A ring-shaped air cylinder in a robot tool changer opens downward. This piece closes it and guides the piston. Heights are from the changer's underside.
- Housing: recess 90.5 mm across and 2 deep, then a wall 90 mm across up to 14.6. Twelve M2.5 threads on a 54 mm circle.
- A 48 mm spigot passes through the centre into the housing's 48.5 mm bore.
- Piston: an 81 mm skirt that ends at height 2 when down, below a flange at 14.5. It rises 7.5 mm.
- Air at up to 8 bar enters through the housing's wall at height 13, to lift the flange. It must not escape past skirt or wall.
- With no tool coupled, the piston lands here with 2,350 N.
- Indoor air with oil mist; 1,200 a year.

Two jobs meet here, a lid and a seal carrier, and one turned piece does both without a joint between them. It is 304 stainless, which needs no coating on a face that stays exposed. Collar, grooves and bore are cut in one chucking, so they run true.

The lid is 2 mm thick and flush in its recess. From it a collar rises to 14 mm, just short of the piston's flange. It guides the skirt with 0.05 mm on the radius and stiffens the thin lid where the piston lands.

Inside the collar, a groove 3.2 mm wide takes a 2.5 mm O-ring against the skirt. Outside, near the foot, a 2 mm groove takes a 1.5 mm O-ring squeezed to 1.2 mm against the wall. Above that seal the collar narrows to 88 mm, which leaves a 1 mm gap for air to pass from the port up to the flange. Twelve 2.7 mm holes take the screws.

CAD program (CadQuery, mm):

```python
"""Face ring."""

from math import cos, radians, sin
import cadquery as cq

RING_SCREW_R, RING_SCREW_ANGLES = 27, [13.5 + 30 * k for k in range(12)]
BORE_D = 48.5
RING_D, RING_T, RING_HOLE = 90.5, 2, 2.7
CYLINDER_R = 44.5
EASE = 0.5
SKIRT_R = 40.5
COLLAR_R, COLLAR_H, COLLAR_FIT_Z = 44, 14, 5.4
GUIDE_GAP = 0.05
GROOVE_W = 3.2
GROOVE_H = 2.2
STATIC_W = 2
STATIC_H = 1.2
SKIRT_SEAL_Z = 11.6
COLLAR_SEAL_Z = 3.8
EASE_R = CYLINDER_R + EASE


def polar(r, angle):
    return r * cos(radians(angle)), r * sin(radians(angle))


def turned(points):
    """Revolves a closed (r, z) outline about z."""
    return cq.Workplane("XZ").polyline(points).close().revolve(360, (0, 0, 0), (0, 1, 0))


def groove(r0, r1, z, width=GROOVE_W):
    return turned([(r0, z - width / 2), (r1, z - width / 2), (r1, z + width / 2), (r0, z + width / 2)])


plate_r, fit_r, gland_r = RING_D / 2 - GUIDE_GAP, EASE_R - GUIDE_GAP, SKIRT_R + GUIDE_GAP
ring = turned([(BORE_D / 2, 0), (plate_r, 0), (plate_r, RING_T), (fit_r, RING_T), (fit_r, COLLAR_FIT_Z), (COLLAR_R, COLLAR_FIT_Z + fit_r - COLLAR_R),
               (COLLAR_R, COLLAR_H), (gland_r, COLLAR_H), (gland_r, RING_T), (BORE_D / 2, RING_T)])
ring = ring.faces(">Z").edges("%CIRCLE").chamfer(0.3)
ring = ring.cut(groove(EASE_R - STATIC_H, EASE_R, COLLAR_SEAL_Z, STATIC_W))
ring = ring.cut(groove(SKIRT_R, SKIRT_R + GROOVE_H, SKIRT_SEAL_Z))

screw_holes = (
    cq.Workplane("XY")
    .pushPoints([polar(RING_SCREW_R, a) for a in RING_SCREW_ANGLES])
    .circle(RING_HOLE / 2)
    .extrude(RING_T)
)

result = ring.cut(screw_holes)
```
